At 26,500 rpm and up to 6.9 mN·m, this gear passes a small motor's power to the first wheel of a servo's gear train. It fixes to the motor shaft's knurled end, nominally 1 mm in diameter (1.08 mm over the knurl) and 2.4 mm long above a 1.5 mm shoulder, and drives a 52-tooth aluminium wheel at 6.5:1 (module 0.3, 20°, profile shift -0.5) whose axis is 9 mm away and whose teeth lie 1.5 to 2.3 mm above that shoulder. It turns in grease inside a fixed hood 3.6 mm in bore, with a ceiling 3.3 mm above the shoulder; 30,000 are needed a year.

A ratio of 6.5 to 52 teeth means 8 teeth. So few would be undercut on a standard profile, so I shift it by +0.5. This cancels the wheel's -0.5 and keeps the centre distance at 9 mm.

The tooth force is only 6.9 / 1.2 = 5.8 N. Free-cutting brass C360 carries it, runs well against aluminium and needs no hardening. The pinion is turned from bar and hobbed.

The tip is 3.2 mm across, which leaves 0.2 mm a side in the hood. Between the 1 mm bore and the tooth roots stands 0.47 mm of brass, enough to hold the press on the knurl. The wheel uses only 0.8 mm of tooth, but I make the pinion 2.4 mm long so that it grips the whole shaft end. A small bevel at the top eases the wheel's teeth in.

The model, in build123d:

```python
"""Motor pinion. ."""

import math
from build123d import *

PRESSURE_ANGLE, BACKLASH = 20, 0.02
MOTOR_PINION = (0.3, 8, 0.5, 3.2)
EDGE = 0.1
MOTOR_PINION_L = 2.4
MOTOR_PINION_BORE = 1


def level(z):
    return Plane.XY.offset(z)


def side_profile(*points):
    """A closed outline in the middle plane, as (x or radius, z)."""
    with BuildSketch(Plane.XZ) as profile:
        with BuildLine():
            Polyline(*points, close=True)
        make_face()
    return profile.sketch


def polar(radius, angle):
    return radius * math.cos(angle), radius * math.sin(angle)


def root_diameter(gear):
    module, count, shift, _ = gear
    return module * (count - 2.5 + 2 * shift)


def teeth(gear, z, tip_d, thinned=BACKLASH):
    """Involute teeth, the first on +x."""
    module, count, shift, _ = gear
    alpha = math.radians(PRESSURE_ANGLE)
    base_r, root_r, tip_r = module * count / 2 * math.cos(alpha), root_diameter(gear) / 2, tip_d / 2
    at_base = (math.pi / 2 + 2 * shift * math.tan(alpha) - thinned / module) / count + math.tan(alpha) - alpha

    def half_tooth(radius):
        roll = math.acos(min(base_r / radius, 1))
        return at_base - math.tan(roll) + roll

    radii = (root_r, (root_r + tip_r) / 2, tip_r)
    pitch = 2 * math.pi / count
    with BuildSketch(level(z)) as outline:
        with BuildLine():
            for middle in (k * pitch for k in range(count)):
                rising = [polar(r, middle - half_tooth(r)) for r in radii]
                falling = [polar(r, middle + half_tooth(r)) for r in reversed(radii)]
                ThreePointArc(*rising)
                ThreePointArc(rising[-1], polar(tip_r, middle), falling[0])
                ThreePointArc(*falling)
                ThreePointArc(falling[-1], polar(root_r, middle + pitch / 2), polar(root_r, middle + pitch - half_tooth(root_r)))
        make_face()
    return outline.sketch


def gaps(gear, z):
    """What the hob takes from a blank."""
    with BuildSketch() as ring:
        Circle(gear[3] / 2 + 1)
        add(teeth(gear, 0, gear[3] + 0.02), mode=Mode.SUBTRACT)
    return level(z) * ring.sketch


r, bore = MOTOR_PINION[3] / 2, MOTOR_PINION_BORE / 2
with BuildPart() as pinion:
    revolve(side_profile((bore, 0), (r, 0), (r, MOTOR_PINION_L - 2 * EDGE), (r - 2 * EDGE, MOTOR_PINION_L), (bore, MOTOR_PINION_L)), Axis.Z)
    extrude(gaps(MOTOR_PINION, 0), MOTOR_PINION_L, mode=Mode.SUBTRACT)

result = pinion.part
```
